The last gear of a toy's drive also has to be the loose half of its overload clutch. Datum: the shaft's axis and the front face of the clutch dog; positive toward the spring.

- It turns and slides on a 5 mm steel land.
- The dog, 19.4 mm across, lies from 0 to −1.6 mm. From its face rise 12 ridges, 0.75 mm high, with 45 degree flanks and 0.4 mm crests, between 6 and 9.4 mm radius.
- A spring, 7.1 mm outside, bears on the gear at 3.9 mm with 10 N seated and 15 N on the crests.
- The driving pinion has 10 teeth of module 0.5, profile shift +0.35, 15.05 mm away, from −3.2 to 3.6 mm. Ratio 5:1. In one piece with it, a wheel 20.65 mm across lies from 3.6 to 6.1 mm.
- The gearbox wall is at −3.9 mm.
- The clutch slips at 0.16 N m, either way round. Lightly greased.
- 50,000 a year.

Side by side with the dog, the gear would have only the 3.9 mm up to the spring. I make the gear a cup: a recess 20.4 mm across and 3.1 mm deep takes the dog inside the toothed rim. The 50 teeth can then be 5.3 mm wide, and 1.5 mm of rim remains under their roots.

When the clutch clicks over, the gear moves 0.75 mm toward the spring. Its teeth then end at 2.95 mm, still within the pinion.

At 0.16 N m the tooth force is 0.16/0.0125 = 13 N. Over 5.3 mm of width, with a form factor of 0.4, that is 12 MPa. Acetal carries it, and slides well on the steel land.

The floor of the cup has 12 grooves that match the ridges with 0.03 mm of clearance. An 8 mm hub gives the spring its seat and lengthens the 5.12 mm bore to 3.9 mm. The hub clears the wheel beside the pinion by 0.7 mm. The gear is injection moulded, with three pin gates on the flat face round the hub, since a gate mark on the hub's end would lie under the spring.

CAD program (CadQuery, mm):

```python
"""Crank gear. The shaft's axis is x; the dog's front face is at x = 4.1, and the spring lies toward -x."""

import math
import cadquery as cq

DRAFT = 0.6  # degrees, on the hub
MODULE = 0.5
CRANK_WHEEL = 50
SHIFT = 0.35
CRANK_GEAR_X = (1.9, 7.2)
LAND_D = 5
GEAR_HUB_X = 0.2
CLUTCH_X = 4.1
CLUTCH_HUB_D = 7.6
RIDGES, RIDGE_R, RIDGE_H, RIDGE_CREST = 12, (6, 9.4), 0.75, 0.4


def sin(degrees):
    return math.sin(math.radians(degrees))


def cos(degrees):
    return math.cos(math.radians(degrees))


def tan(degrees):
    return math.tan(math.radians(degrees))


def polar(r, degrees):
    return r * cos(degrees), r * sin(degrees)


def gear_outline(workplane, teeth, module=MODULE):
    """Involute teeth at 20 degrees; the smaller of each pair is shifted out and the larger in."""
    shift = -SHIFT
    pitch = module * teeth / 2
    base, tip, root = pitch * cos(20), pitch + module * (1 + shift), pitch - module * (1.25 - shift)
    involute = lambda angle: math.tan(angle) - angle
    half = lambda r: math.degrees(
        (math.pi / 2 + 2 * shift * tan(20) - 0.06) / teeth
        + involute(math.radians(20))
        - involute(math.acos(min(base / r, 1)))
    )
    flank = [base, (base + tip) / 2, tip]
    outline = workplane.moveTo(*polar(base, -half(base)))
    for k in range(teeth):
        at = 360 * k / teeth
        rise, fall = ([polar(r, at + way * half(r)) for r in flank] for way in (-1, 1))
        following = at + 360 / teeth - half(base)
        outline = (
            outline.threePointArc(rise[1], rise[2])
            .lineTo(*fall[2])
            .threePointArc(fall[1], fall[0])
            .lineTo(*polar(root, at + half(base)))
            .lineTo(*polar(root, following))
        )
        if k < teeth - 1:
            outline = outline.lineTo(*polar(base, following))
    return outline.close()


def cone(d, start, end, taper):
    """A round boss or core pin of diameter d at its start."""
    length = abs(end - start)
    way = cq.Vector(math.copysign(1, end - start), 0, 0)
    return cq.Workplane(obj=cq.Solid.makeCone(d / 2, d / 2 - length * tan(taper), length, cq.Vector(start, 0, 0), way))


def clutch_ridges(grow=0):
    """The ridges on the face of the dog, pointing toward -x, to the spring."""
    crest = RIDGE_CREST / 2 + grow
    start, end = RIDGE_R[0] - 5 * grow, RIDGE_R[1] + 5 * grow
    ridge = (
        cq.Workplane("XZ", origin=(0, start, 0))
        .polyline([
            (CLUTCH_X + 0.2, -crest - RIDGE_H - 0.2),
            (CLUTCH_X + 0.2, crest + RIDGE_H + 0.2),
            (CLUTCH_X - RIDGE_H - grow, crest - grow),
            (CLUTCH_X - RIDGE_H - grow, grow - crest),
        ])
        .close()
        .extrude(start - end)
    )
    return [ridge.rotate((0, 0, 0), (1, 0, 0), 360 * k / RIDGES) for k in range(RIDGES)]


gear = (
    gear_outline(cq.Workplane("YZ", origin=(CRANK_GEAR_X[0], 0, 0)), CRANK_WHEEL)
    .extrude(CRANK_GEAR_X[1] - CRANK_GEAR_X[0])
    .union(cone(CLUTCH_HUB_D + 0.4, CRANK_GEAR_X[0], GEAR_HUB_X, DRAFT))
    .cut(cone(2 * RIDGE_R[1] + 1.6, CRANK_GEAR_X[1], CLUTCH_X, 2))
)
for ridge in clutch_ridges(0.03):
    gear = gear.cut(ridge)

# A hole with a lead-in at its start.
bore = (
    cq.Workplane("YZ", origin=(GEAR_HUB_X, 0, 0))
    .circle((LAND_D + 0.12) / 2)
    .extrude(CRANK_GEAR_X[1] - GEAR_HUB_X)
)
gear = gear.cut(bore).faces("<X").edges(cq.selectors.RadiusNthSelector(0)).chamfer(0.2)

result = gear
```
